One end of a subsea electronics housing has to seal it, hold it to the vehicle and bring in all its cables. Two housings per vehicle use the same cap, with up to seven cables each.

From the cap's outer face and the housing's axis:
- Tube: 160 mm bore, 180 outside, with six M4 threads on radius 85 in its end.
- Vehicle rib: lies on the outer face, with a 128 mm window and three 6.6 mm holes on radius 75, one of them at the top. Six 9 mm holes on radius 85, two of them level with the axis, clear the heads of the M4 screws that go into the tube.
- Bulkhead connectors: M20 x 1.5, shank 20 long, hexagon 27 across flats; plugs of 20 mm diameter are turned by hand.
- Inside: a tray on two M4 screws, 64 each side of the axis and 3 below it, and an M4 earth screw.
- 10 bar outside, sea water.

The cap is a plug: a 16 mm flange that rests on the tube's end, and a 16 mm spigot in its bore with an O-ring of 4 mm. The groove leaves 3.2 mm, a squeeze of 20%. It is turned from 6061-T6, drilled and tapped, and anodised last, so that the flooded screw holes in the flange are not left bare. Anodising insulates, so the earth hole is masked with a 10 mm spot round it for the terminal, and each M6 hole with a 16 mm spot, where the hull is earthed through the rib; grease keeps the sea out of that joint.

Seven ports fit as one in the middle and six on radius 45. Neighbours are then 45 mm apart, which leaves 25 mm between plugs for fingers, and the hexagons' corners reach radius 61, inside the rib's window.

Sea pressure puts 20 kN on the cap. As a plain disc 32 mm thick it would see about 8 MPa; the row of 20 mm holes roughly doubles that, which is still low. The thickness comes from the seal and threads rather than from strength.

The M6 threads for the rib are blind, 10 mm deep, so they open no path for water. Tray and earth screws are blind from inside for the same reason.

CAD program (CadQuery, mm):

```python
"""Connector cap."""

import math
import cadquery as cq


def polar(r, angle):
    return r * math.cos(math.radians(angle)), r * math.sin(math.radians(angle))


def tan(angle):
    return math.tan(math.radians(angle))


def circle_of(r, count, first=0):
    return [polar(r, first + 360 * k / count) for k in range(count)]


CAN_R = 90
CAN_BORE_R = 80
CAP_T = 16
CAP_SCREW_R = 85
CAP_MOUNT_R = 75
CAP_PORT_R = 45
CAP_RIM = [(CAN_BORE_R - 1, -2 * CAP_T), (CAN_BORE_R - 0.04, 2 - 2 * CAP_T), (CAN_BORE_R - 0.04, -CAP_T), (CAN_R, -CAP_T), (CAN_R, -1), (CAN_R - 1, 0), (0, 0)]
CAP = [(0, -2 * CAP_T), *CAP_RIM]
GROOVE_FLOOR_R = 76.8
GROOVE_Z0, GROOVE_Z1 = -27.4, -22
TRAY_Y = -25
TRAY_SCREWS = [(x, TRAY_Y + 22) for x in (-64, 64)]
CAP_EARTH = (0, 64)
CAP_SCREWS, CAP_MOUNTS, CAP_PORTS = circle_of(CAP_SCREW_R, 6), circle_of(CAP_MOUNT_R, 3, 90), [*circle_of(CAP_PORT_R, 6), (0, 0)]


def tapped_hole(d, core_d, thread, depth):
    """What drill and tap take out, from the origin upwards."""
    r, core = d / 2, core_d / 2
    return (
        cq.Workplane("XZ")
        .polyline([(0, 0), (r, 0), (r, thread), (core, thread), (core, depth), (0, depth + core * tan(31))])
        .close()
        .revolve(360, (0, 0), (0, 1))
    )


piece = cq.Workplane("XZ").polyline(CAP).close().revolve(360, (0, 0), (0, 1))

# Seal groove
piece = piece.cut(
    cq.Workplane("XY", origin=(0, 0, GROOVE_Z0))
    .circle(CAN_BORE_R)
    .circle(GROOVE_FLOOR_R)
    .extrude(GROOVE_Z1 - GROOVE_Z0)
)

# Rim screws and gland ports, M20 x 1.5
piece = piece.cut(cq.Workplane("XY").pushPoints(CAP_SCREWS).circle(4.5 / 2).extrude(-(CAP_T + 1)))
piece = piece.cut(cq.Workplane("XY").pushPoints(CAP_PORTS).circle(20 / 2).extrude(-(2 * CAP_T + 3)))

# M6 mounts from the top
mount = tapped_hole(6, 5, 10, 13).rotate((0, 0, 0), (1, 0, 0), 180)
for x, y in CAP_MOUNTS:
    piece = piece.cut(mount.translate((x, y, 0)))

# M4 tray screws and earth from below
screw = tapped_hole(4, 3.3, 9, 12)
for x, y in [*TRAY_SCREWS, CAP_EARTH]:
    piece = piece.cut(screw.translate((x, y, -2 * CAP_T)))

result = piece
```
